Upper deck of a contest robot, two a year. Datum: robot's middle; x rearward, y right; mm.

Below:
- tower threads M4 (±91.2,±176.1), (±176.1,±91.2)
- post threads M5 (282,120), (-120,282)
- lift motor mount M4 (-31/9,-152), shifting 2 along x
- filter M3 (85/115,-112)
- resistor M3 (132,-74.7), (172,-53.3)

Above:
- arm base, six M4 on Ø137 about (-100,0), first at 30°; its Ø98 drive hangs through
- lift posts M4 (-67/-57/35/45,-152.5)
- mast M4 (-131±18,200±18)
- battery M3 (134±18,152±55)
- filter M3 (236,117/147)
- stop button M3 (-5/25,190)
- light posts (196/210,±84)
- boards M3 (135±52,±46)
- cover M3 (125/185,-67), (166,67)
- cable chain M3 (95/104,-76)
- net M3 (-150/-115,-188)
- cable clip M5 (-85,140.5), cable tie (150,-188)

A rack passes at x 0 to 11, y -173 to -165. Cables pass near (28,10), (74,132), (73,-76) and under the boards, and the arm's 6 mm vacuum hose near (-46,124).

Load: arm 84 N, 20 N m tilting, 40 N m twisting. Stay within 298 of the middle along x and along y.

Nearly every neighbour bolts on flat, so this is one laser-cut sheet, anodised black. A folded tray would stiffen it, but flanges would block the units along the edges.

The sheet is 4 mm of 6061 because boards, cover, resistor, net, cable chain and mast screw straight into it: an M3 thread gets eight turns and an M4 nearly six, so no nuts are needed there. Units with threads of their own get clearance holes.

The arm's 20 N m goes into six screws on a 68.5 mm radius, at most 2 x 20 / (6 x 0.0685) = 97 N each. The drive passes through a 100 mm hole.

The lift motor's two holes are slots with 2 mm of travel, to set its gear mesh. A notch open to the left edge lets the rack through. Two ears reach out to the posts. Rounded windows pass the cables, and three more save weight; the arm's vacuum hose also comes up through the one at (-16,120), so that one must stay open.

The model, in CadQuery:

```python
"""Upper deck."""

import math
import cadquery as cq

CLEAR = {3: 3.4, 4: 4.5, 5: 5.5, 6: 6.6}
BIG = dict(d=98, length=60, ring=88, screw=4, flange=44, proud=2, bolts=32, pilot=18, deep=7, spigot=54, throat=48)  # the arm base's drive
MODULE_HOLES = (-15, 15)  # two M3 holes under each boxed unit
P_CLIP = dict(d=15, width=12, band=1.4, hole=5.3, reach=15.5, end=21.5, screw=5, top=3)
GUIDE_AT = (120, 282)
UPPER_T = 4
TOWER_R, TOWER_T, TOWER_TOP_SCREW = 185, 8, 60  # suspension towers
TOWER_MID = TOWER_R + TOWER_T / 2
LOW_FILTER_AT = (100, -112)
BRAKE_AT = (152, -64)
BRAKE_HOLES = [(-20, 10.7), (20, -10.7)]
BATTERY_AT = (134, 152)
STOP_AT, DECK_CLIP_AT = (10, 190), (-85, 125)
CABLE_WINDOWS = {"Wide edge guard": ((28, 10), (56, 120, 12)), "Narrow edge guard": ((74, 132), (30, 40, 8))}  # middle; sizes and radius
BAY_X = 135
BAY_FEET = [(-10, -67), (50, -67), (31, 67)]
BOARD_HOLES = [(x, y) for x in (-52, 52) for y in (-46, 46)]
FILTER_AT = (236, 132)
LIGHT_POST_Y = 84
LIGHT_POST_FEET = (196, 210)
MAST_AT = (-131, 200)
MAST_FOOT_BOLTS = 36
FLAT_TIES = {"Mast head tie": (23.6, 10.1), "Light post tie": (30, 5), "Deck tie": (8, 8.1)}  # each holds a lead to a plate; the sizes inside it
DECK_TIE_X = 150
DECK_TIE_HOLE = 6.6
FRONT_NET_Y = -198
FRONT_NET_SCREWS = (-150, -115)
LIFT_X = (-62, 40)
LIFT_Y = -160
POST_T = 15
POST_SCREW = 5
GEAR_MODULE = 1
PINION_TEETH = 24
PINION_R = GEAR_MODULE * PINION_TEETH / 2
MESH_SLOT = 2
RACK_H = 11
RACK_PITCH_H = RACK_H - GEAR_MODULE
LIFT_MOTOR_AT, LIFT_MOUNT_T, LIFT_MOUNT_SCREW = (-11, -148, 150), 8, 20
LIFT_CHAIN = dict(width=32, height=16, radius=45, pitch=24, bar=19, first=44, second=226)
LIFT_CHAIN_AT = (73, -121, 409)
CHAIN_SCREWS = (6, 15)
YAW_X = -100
YAW_BASE_BOLTS = 137


def polar(r, angle, centre=(0, 0)):
    return centre[0] + r * math.cos(math.radians(angle)), centre[1] + r * math.sin(math.radians(angle))


def circle_of(d, count, start=0, centre=(0, 0)):
    return [polar(d / 2, start + 360 * k / count, centre) for k in range(count)]


def turned(point, angle, centre=(0, 0)):
    return polar(math.hypot(*point), angle + math.degrees(math.atan2(point[1], point[0])), centre)


def shifted(points, by):
    return [(x + by[0], y + by[1]) for x, y in points]


def outline(corners, radius, thickness):
    """A plate through corners, each rounded by radius, or by its own third number."""
    plate = cq.Workplane("XY").polyline([c[:2] for c in corners]).close().extrude(thickness)
    by_radius = {}
    for c in corners:
        by_radius.setdefault(c[2] if len(c) > 2 else radius, []).append(c[:2])
    for r, points in by_radius.items():
        plate = (
            plate.edges("|Z")
            .filter(lambda e: any(math.hypot(e.Center().x - x, e.Center().y - y) < 0.01 for x, y in points))
            .fillet(r)
        )
    return plate


def window(at, width, height, radius):
    """A cutter for a rounded window through the deck."""
    return cq.Workplane("XY", origin=(*at, 0)).rect(width, height).extrude(UPPER_T).edges("|Z").fillet(radius)


TOWER_TOP_HOLES = [turned((TOWER_MID, t), 45 + 90 * k) for k in range(4) for t in (-TOWER_TOP_SCREW, TOWER_TOP_SCREW)]
DECK_POSTS = [turned(GUIDE_AT[::-1], a) for a in (0, 90)]  # over two guide rollers
POST_HOLES = [(x + dx, LIFT_Y + POST_T / 2) for x in LIFT_X for dx in (-POST_SCREW, POST_SCREW)]
LIFT_MOUNT_HOLES = [(LIFT_MOTOR_AT[0] + dx, LIFT_MOTOR_AT[1] - LIFT_MOUNT_T / 2) for dx in (-LIFT_MOUNT_SCREW, LIFT_MOUNT_SCREW)]
LIFT_RACK_X = LIFT_MOTOR_AT[0] + PINION_R + RACK_PITCH_H  # its back
LIGHT_POST_HOLES = [(x, y) for x in LIGHT_POST_FEET for y in (-LIGHT_POST_Y, LIGHT_POST_Y)]
RACK_HOLES = [(x, y) for x in (-18, 18) for y in (-55, 55)]
CHAIN_FOOT_HOLES = [(LIFT_CHAIN_AT[0] + LIFT_CHAIN["width"] / 2 + s, LIFT_CHAIN_AT[1] + LIFT_CHAIN["radius"]) for s in CHAIN_SCREWS]


def module_holes(at, turn=0):
    return [turned((s, 0), turn, at) for s in MODULE_HOLES]


HIGH_UNIT_HOLES = module_holes(FILTER_AT, 90) + module_holes(LOW_FILTER_AT) + module_holes(STOP_AT) + shifted(RACK_HOLES, BATTERY_AT)

(ex, ey), (mx, my) = DECK_POSTS
notch = [(x, y, 2) for x, y in ((LIFT_RACK_X - 18, FRONT_NET_Y), (LIFT_RACK_X - 18, LIFT_Y - 1), (LIFT_RACK_X + 6, LIFT_Y - 1), (LIFT_RACK_X + 6, FRONT_NET_Y))]
deck = outline([(-215, -150), (-172, FRONT_NET_Y, 3), *notch, (185, FRONT_NET_Y), (220, -168), (220, 88), (ex + 9, ey - 16), (ex + 9, ey + 16), (262, 170), (180, 228), (-84, 228), (mx + 11, my + 9), (mx - 11, my + 9), (-160, 228), (-215, 150)], 8, UPPER_T)
deck = (
    deck.pushPoints([(YAW_X, 0)])
    .circle((BIG["d"] + 2) / 2)
    .cutBlind(UPPER_T)
    .pushPoints(TOWER_TOP_HOLES + circle_of(YAW_BASE_BOLTS, 6, 30, (YAW_X, 0)) + POST_HOLES)
    .circle(CLEAR[4] / 2)
    .cutBlind(UPPER_T)
    .pushPoints(LIFT_MOUNT_HOLES)
    .slot2D(CLEAR[4] + MESH_SLOT, CLEAR[4])
    .cutBlind(UPPER_T)
    .pushPoints([*DECK_POSTS, (DECK_CLIP_AT[0], DECK_CLIP_AT[1] + P_CLIP["reach"])])
    .circle(CLEAR[5] / 2)
    .cutBlind(UPPER_T)
    .pushPoints(HIGH_UNIT_HOLES + LIGHT_POST_HOLES)
    .circle(CLEAR[3] / 2)
    .cutBlind(UPPER_T)
    .pushPoints([(DECK_TIE_X, FRONT_NET_Y + FLAT_TIES["Deck tie"][0] + 2)])
    .circle(DECK_TIE_HOLE / 2)
    .cutBlind(UPPER_T)
    .pushPoints(shifted(BOARD_HOLES + BAY_FEET, (BAY_X, 0)) + shifted([(x, -y) for x, y in BRAKE_HOLES], BRAKE_AT) + CHAIN_FOOT_HOLES + [(x, FRONT_NET_Y + 10) for x in FRONT_NET_SCREWS])
    .circle(3 / 2)
    .cutBlind(UPPER_T)
    .pushPoints(circle_of(MAST_FOOT_BOLTS * math.sqrt(2), 4, 45, MAST_AT))
    .circle(4 / 2)
    .cutBlind(UPPER_T)
)

deck = deck.cut(window((LIFT_CHAIN_AT[0], LIFT_CHAIN_AT[1] + LIFT_CHAIN["radius"]), 26, 14, 5))  # cable ways
for middle, sizes in CABLE_WINDOWS.values():
    deck = deck.cut(window(middle, *sizes))
deck = deck.cut(window((BAY_X, 0), 84, 92, 10))
deck = deck.cut(window((-16, 120), 104, 64, 12))  # this and the next two save weight; the arm's vacuum hose also comes up through this one
deck = deck.cut(window((-125, -120), 56, 62, 12))
deck = deck.cut(window((-10, -104), 110, 56, 12))

result = deck
```
